At the end of a cargo drone's arm, this piece carries two motors, one above and one below the arm tube. Take the datum on the tube's axis, with x outward, y to the left and z up. The carbon tube is 58 mm outside and 54 inside, ends at x 37 and has an upright 5.5 mm hole at x 0. Each motor's seat lies 48 mm from the datum along its own normal: the upper normal leans 4° inward, the lower 4° outward, and both 2° toward -y. A motor has a 30 mm pilot, 3 mm long, and four M6 screws at 58 x 38 mm, the longer pitch along the arm. It pushes with 404 N and twists with 28 N m. A cap with a 52 mm spigot closes the outer end at x 58. Two bumpers take M4 screws on 45° seats at x 48, y ±42, and a lead guide takes one at x -42, y 54 or -54. 4,000 are needed a year, for outdoor use.

Two motor seats at odd angles and a long tube socket would mean much milling from solid. At 4,000 a year I die cast the piece in A380, with a slide for the socket, and mill only the socket and the two seats.

The die parts at the tube's mid-plane. The body is an open box round a 65 mm sleeve, with walls of 4.6 mm at that plane and thinner toward the seats, so both halves draw straight up and down. Posts rise from the sleeve to the M6 threads, which are 13 mm deep.

The socket is 58.2 mm wide and 85 mm long, for a bonded joint. It ends in a step to 52 mm, which stops the tube and takes the cap. An M5 bolt through the tube's upright hole backs up the bond, and its head and nut sit in wells under the motors' pilots. Both sides have a thread for the lead guide, so that one casting serves a port and a starboard arm.

The part in CadQuery (millimetres):

```python
"""Motor mount B."""

import math
import cadquery as cq

DRAFT = 1
STOCK, LEAD_IN = 0.5, 0.6  # left on castings for machining; chamfer of a bored seat
PITCH = {3: 0.5, 4: 0.7, 5: 0.8, 6: 1, 8: 1.25, 10: 1.5}
CLEAR = {3: 3.4, 4: 4.5, 5: 5.5, 6: 6.6, 8: 8.5}
SOCKET_D = 58.2
LEAN_IN, LEAN_SIDE, MOUNT_HALF = 4, 2, 48
MOTOR_BOLTS = (29, 19)
AXLE_PILOT = 30
MOUNT_IN, MOUNT_OUT, MOUNT_W, MOUNT_CORNER, MOUNT_STOP, MOUNT_PLUG, BOLT_SEAT = -48, 58, 52, 20, 37, 52, 33.5
LEAD_CLAMP_AT = (-42, 54)


def tan(degrees):
    return math.tan(math.radians(degrees))


def four(x, y):
    return [(x, y), (-x, y), (-x, -y), (x, -y)]


def mount_plan(z, by):
    """The mount's outline at height z, inset from its full size."""
    w, t = MOUNT_W, by * tan(22.5)
    half = [
        (MOUNT_OUT - by, w - MOUNT_CORNER - t),
        (MOUNT_OUT - MOUNT_CORNER - t, w - by),
        (MOUNT_IN + 12 + t, w - by),
        (MOUNT_IN + by, w - 12 - t),
    ]
    plan = [*half, *((x, -y) for x, y in half[::-1])]
    outline = cq.Sketch().polygon([*plan, plan[0]]).vertices().fillet(5 - by)
    return outline.moved(cq.Location((0, 0, z)))


def parted(height, wall=0, draft=DRAFT):
    """The mount's outline extruded both ways from a parting plane, with draft."""
    sections = [mount_plan(z, wall + abs(z) * tan(draft)) for z in (-height, 0, height)]
    return cq.Workplane().placeSketch(*sections).loft(ruled=True)


def rod(d, z0, z1, x, y, draft):
    height = abs(z1 - z0)
    way = math.copysign(1, z1 - z0)
    return cq.Solid.makeCone(d / 2, d / 2 - height * tan(draft), height, cq.Vector(x, y, z0), cq.Vector(0, 0, way))


def tap(d, depth, place):
    """A tapped hole, with its drill running on below the thread."""
    r = round(d - PITCH[d], 2) / 2
    end = depth + 3 * PITCH[d]
    profile = [(0, 1.5), (d / 2, 1.5), (d / 2, -depth), (r, -depth), (r, -end), (0, -end - r / tan(59))]
    hole = cq.Workplane("XZ").polyline(profile).close().revolve(360, (0, 0), (0, 1))
    return hole.val().moved(place)


hand = -1
motor_faces = [
    cq.Location((0, 0, 0), (0, 1, 0), -LEAN_IN)
    * cq.Location((0, 0, 0), (1, 0, 0), turn)
    * cq.Location((0, 0, MOUNT_HALF))
    for turn in (-hand * LEAN_SIDE, 180 + hand * LEAN_SIDE)
]

# Hollow casting, with the socket's tube and a rib across it
tube = (
    cq.Workplane("YZ", origin=(MOUNT_IN + 2, 0, 0))
    .circle(65 / 2)
    .extrude(MOUNT_OUT - MOUNT_IN - 4)
)
rib = cq.Workplane().rect(4.6, 2 * MOUNT_W - 4).extrude(60, both=True, taper=DRAFT)
body = parted(62).cut(parted(63, 4.6, -DRAFT)).union(tube).union(rib)

# Lead clamp pads
pad = (
    cq.Workplane()
    .placeSketch(cq.Sketch().rect(9, 12).vertices().fillet(1))
    .extrude(4, both=True, taper=DRAFT)
)
for s in (-1, 1):
    body = body.union(pad.translate((LEAD_CLAMP_AT[0], s * (LEAD_CLAMP_AT[1] - 6), 0)))

# Motor bosses, cored and faced
for face, way in zip(motor_faces, (1, -1)):
    x, y, _ = face.toTuple()[0]
    bolts = [(face * cq.Location((u, v, -7))).toTuple()[0] for u, v in four(*MOTOR_BOLTS)]
    body = body.union(rod(38, 24 * way, 60 * way, x, y, 2))
    for bolt in bolts:
        body = body.union(rod(13.6, 10 * way, 60 * way, bolt[0], bolt[1], DRAFT))
    body = body.cut(rod(26, BOLT_SEAT * way, 62 * way, x, y, -2))
    for bolt in bolts:
        body = body.cut(rod(4.2, 29 * way, 62 * way, bolt[0], bolt[1], -DRAFT))
    body = body.cut(cq.Workplane(cq.Plane(face)).rect(200, 200).extrude(40))

# Plug hole, as cast, and the bored socket
plug_from = MOUNT_STOP - STOCK
plug = cq.Solid.makeCone(
    MOUNT_PLUG / 2 + 0.2,
    MOUNT_PLUG / 2,
    MOUNT_OUT + 1 - plug_from,
    cq.Vector(plug_from, 0, 0),
    cq.Vector(1, 0, 0),
)
r = SOCKET_D / 2
socket = (
    cq.Workplane()
    .polyline([
        (MOUNT_IN - 1.5, 0),
        (MOUNT_IN - 1.5, r + LEAD_IN + 0.2),
        (MOUNT_IN - 0.2, r + LEAD_IN + 0.2),
        (MOUNT_IN + LEAD_IN, r),
        (MOUNT_STOP, r),
        (MOUNT_STOP, 0),
    ])
    .close()
    .revolve(360, (0, 0), (1, 0))
)
body = body.cut(plug).cut(socket)

# Axle pilots and motor bolts
for face in motor_faces:
    body = body.cut(cq.Workplane(cq.Plane(face)).circle(AXLE_PILOT / 2).extrude(-3.5))
    for x, y in four(*MOTOR_BOLTS):
        body = body.cut(tap(6, 13, face * cq.Location((x, y, 0))))

# Cross bolt, corner taps and lead clamp taps
body = body.cut(cq.Workplane().circle(CLEAR[5] / 2).extrude(BOLT_SEAT + 1, both=True))
for s in (-1, 1):
    corner = cq.Plane(
        origin=(MOUNT_OUT - MOUNT_CORNER / 2, s * (MOUNT_W - MOUNT_CORNER / 2), 0),
        xDir=(0, 0, 1),
        normal=(1, s, 0),
    )
    lead_clamp_seat = cq.Plane(
        origin=(LEAD_CLAMP_AT[0], s * LEAD_CLAMP_AT[1], 0),
        xDir=(1, 0, 0),
        normal=(0, s, 0),
    )
    body = body.cut(tap(4, 6, corner.location)).cut(tap(4, 11.5, lead_clamp_seat.location))

result = body
```
